On top of a driverless truck's pole, this part carries the navigation lidar and lets it be levelled to within 0.1°. The pole is a steel tube of 34 mm with a 2.5 mm wall, cut square. The lidar's axis, which is the datum, stands 42 mm ahead of the pole's. The lidar sits on a plate of 146 mm diameter with three 5.5 mm holes evenly spaced on a 124 mm circle, one of them square to the direction of travel. That plate should float about 14 mm above this part on three M5 screws. Lidar, plate and screws weigh under 1 kg. The truck works indoors, and 150 are built a year.

Three screws set a plane without rocking, so the job comes down to three good threads and a joint to the pole. I laser-cut a disc from 6 mm S235, which welds to the steel tube, and tap M5 in it: 6 mm gives seven turns, enough to keep a levelling screw from wobbling.

The disc has the same 146 mm diameter as the plate above, which leaves 8.5 mm of steel outside each thread. The plate above is held between nuts on the screws. One turn of a nut moves its corner 0.8 mm over the triangle's height of 93 mm, about 0.5°, so 0.1° is a fifth of a turn and easy to set by hand.

The pole meets the disc 42 mm off centre. Its wall stays 16 mm from the nearest screw's axis, so a screw head still fits underneath. With less than 1 kg on top, strength isn't an issue.

The part in CadQuery (millimetres):

```python
"""Pole platform."""

import cadquery as cq

PLATFORM_D = 146
PLATFORM_T = 6
LEVEL_PCD = 124

platform = (
    cq.Workplane("XY")
    .circle(PLATFORM_D / 2)
    .polarArray(LEVEL_PCD / 2, 90, 360, 3)
    .circle(5 / 2)
    .extrude(PLATFORM_T)
)

result = platform
```
